Two screens beside a welding desk hang on an upright pole, which stands on the end of a swinging arm.

Heights are from the pole's foot.

- The foot stands in a round seat of 25.25 mm bore, 4 mm deep. An M8 screw from below reaches 14 mm into the pole.
- Two clamps made for a 25 mm round grip it at 170 and 340 mm. Each is 20 mm high.
- The user may want the screens up to 40 mm higher.
- Screens and their plate weigh 5.3 kg. Somebody may push the upper screen's top edge, at 565 mm before any raising, with 100 N.
- The pole is in the operator's sight and is handled when the screens are set.
- 120 poles a year.

Seat and clamps call for a 25 mm round, and the M8 screw needs a thread in its end. Solid 6061-T6 bar gives both at once; a tube would need a threaded plug fixed into it.

The push is the hard case, with the screens raised by 40 mm: 100 N × 605 mm = 60.5 N m at the foot. A 25 mm bar has a section modulus of 1,534 mm³, so the stress is 39 MPa. The foot tips over its edge, 12.5 mm from the screw, which loads the M8 with 4.8 kN, well within what it clamps with.

The length is 400 mm. The upper clamp ends at 350 mm, so it can go up by the 40 mm asked for and still grip over its whole height.

Drawn bar already has a good surface and diameter. Only the ends are faced, and one is tapped M8, 16 mm deep. Anodising keeps it from marking hands.

The model, in build123d:

```python
"""Screen pole."""

from build123d import *

UP = (0, 0, 1)
CUT = Mode.SUBTRACT
PITCH = {3: 0.5, 4: 0.7, 5: 0.8, 6: 1, 8: 1.25, 16: 2, 24: 1}
POLE_D = 25
POLE_L = 400


def outline(corners):
    """A face through corners (x, y) or (x, y, radius)."""
    face = Face(Wire.make_polygon([c[:2] for c in corners]))
    for x, y, radius in (c for c in corners if len(c) > 2):
        face = face.fillet_2d(radius, [face.vertices().sort_by_distance((x, y, 0))[0]])
    return face


def bosses(points, way, d, length, mode=Mode.ADD):
    with Locations(*[Plane(p, z_dir=way) for p in points]):
        Cylinder(d / 2, length, align=(Align.CENTER, Align.CENTER, Align.MIN), mode=mode)


def holes(points, way, d, depth):
    bosses(points, way, d, depth, CUT)


def tapped(points, way, m, depth):
    """Blind threads, drilled three pitches deeper."""
    holes(points, way, m, depth)
    holes(points, way, m - PITCH[m], depth + 3 * PITCH[m])


def turned(corners, mode=Mode.ADD):
    """Revolves (radius, z) corners about z."""
    revolve(Plane.XZ * outline(corners), Axis.Z, mode=mode)


POLE_PROFILE = [(POLE_D / 2, 0), (POLE_D / 2, POLE_L)]

with BuildPart() as part:
    turned([(0, 0), *POLE_PROFILE, (0, POLE_L)])
    tapped([(0, 0, 0)], UP, 8, 16)

result = part.part
```
